A fan with a 190 mm swept circle sucks room air through a refrigeration condenser, and this part has to make all of that air pass between the fins. Measured from the fan's axis and the condenser's front plane, the fins reach 103 mm to each side, 119 mm down, 135 mm up and 55 mm back; upright steel plates stand at both ends, with inner faces 104 mm from the axis, 83 mm deep, each with two 4.2 mm holes 72 mm back and 105 mm above and below the axis. The blades turn between 65 and 97 mm back, a foam frame closes the front plane round the fins, and 2,000 parts a year see only light suction and warm, dusty air.

The part has to close every way round the fins and lead the air into the fan. Its load is small, so I laser-cut and bend it from 1.21 mm galvanised steel, as one open box.

- **Back:** 208 x 257 mm, 83 mm behind the front plane, so the blades turn through it. Its 196 mm hole leaves 3 mm round the fan. About 27 mm between fins and back lets air from the corners reach the hole.
- **Top and bottom flanges:** 83 mm deep, so their edges meet the foam frame. They pass the fins with 0.3 mm to spare. If they were only as long as their bends, they would end 2.4 mm short of the end plates and leave a slot 83 mm long at each of the four corners, where the fan draws in air that has missed the fins. So both are 2 mm longer at each end, from the bend forward; that leaves 0.4 mm to the plates and a small notch at each bend.
- **Side flanges:** only 24 mm deep. Beside the fins there is about 1 mm, less than the sheet's thickness, so they stop 3.8 mm behind them.
- **Fixing:** four 2.7 mm pilot holes in the side flanges take tapping screws through the end plates.

CAD program (build123d, mm):

```python
"""Shroud. The fan's axis is the line x = 0, z = 164; the condenser's front plane is y = 13, and +y points back."""

import math
from build123d import *

SHEET = 1.21
PILOT = 2.7
HAIRPINS = 8
TUBE_PITCH = 31.75
FIRST_TUBE = (27, 291)
COIL_X = 104
ROW_PITCH = TUBE_PITCH * math.cos(math.radians(30))
SHROUD_Y = 96
END_PLATE_Y = 13
END_GAP = 0.4
TUBES = [(FIRST_TUBE[0] + k % 2 * ROW_PITCH, FIRST_TUBE[1] - k * TUBE_PITCH / 2) for k in range(2 * HAIRPINS + 1)]
FAN_Z = TUBES[HAIRPINS][1]
FAN_D = 190
X = Vector(1, 0, 0)
Y = Vector(0, 1, 0)
BOTH, CUT = (-1, 1), Mode.SUBTRACT
ON = (Align.CENTER, Align.CENTER, Align.MIN)
FROM_X_AXIS = (Align.CENTER, Align.MIN)


def facing(way, x, y, z):
    """A place whose z axis points that way."""
    return Plane((x, y, z), x_dir=Y if abs(way.X) else X, z_dir=way).location


SHROUD_SCREWS = [facing(s * X, s * (COIL_X + SHEET), SHROUD_Y - 11, FAN_Z + z) for s in BOTH for z in (-105, 105)]


def holes(places, d, reach=5):
    with Locations(*places):
        Cylinder(d / 2, 2 * reach, mode=CUT)


def flange(length, t, height=0, leg=None, angle=90):
    """A bend of radius t that starts on the x axis and rises toward +y, to a height or into the outline leg."""
    with BuildPart() as bent:
        with BuildSketch(Plane.XZ):
            Rectangle(length, t, align=FROM_X_AXIS)
        revolve(axis=Axis((0, 0, 2 * t), X), revolution_arc=angle)
        with BuildSketch(Pos(0, 0, 2 * t) * Rot(angle, 0, 0) * Pos(0, 0, -2 * t)):
            add(leg) if leg else Rectangle(length, height - 2 * t, align=FROM_X_AXIS)
        extrude(amount=t)
    return bent.part


def tray(w, d, t, left=0, right=0, front=0, back=0):
    """A sheet on z = 0 with flanges of these heights; w and d are taken over the flanges."""
    x0, x1, y0, y1 = (edge - math.copysign(2 * t, edge) * bool(h) for edge, h in ((-w / 2, left), (w / 2, right), (-d / 2, front), (d / 2, back)))
    x, y = (x0 + x1) / 2, (y0 + y1) / 2
    with BuildPart() as sheet:
        with Locations((x, y)):
            Box(x1 - x0, y1 - y0, t, align=ON)
        for height, at, turn, length in ((left, (x0, y), 90, y1 - y0), (right, (x1, y), -90, y1 - y0), (front, (x, y0), 180, x1 - x0), (back, (x, y1), 0, x1 - x0)):
            if height:
                add(Pos(*at) * Rot(0, 0, turn) * flange(length, t, height))
    return sheet.part


with BuildPart() as shroud:
    add(facing(-Y, 0, SHROUD_Y, FAN_Z + TUBE_PITCH / 4) * tray(2 * COIL_X, HAIRPINS * TUBE_PITCH + 3, SHEET, 24, 24, *[SHROUD_Y - END_PLATE_Y] * 2))
    with Locations(*[(0, END_PLATE_Y, FAN_Z + TUBE_PITCH / 4 + s * (HAIRPINS * TUBE_PITCH + 3 - SHEET) / 2) for s in BOTH]):
        # From the bend forward, the top and bottom flanges reach almost to the end plates
        Box(2 * (COIL_X - END_GAP), SHROUD_Y - 2 * SHEET - END_PLATE_Y, SHEET, align=(Align.CENTER, Align.MIN, Align.CENTER))
    holes([facing(Y, 0, SHROUD_Y, FAN_Z)], FAN_D + 6)
    holes(SHROUD_SCREWS, PILOT)

result = shroud.part
```
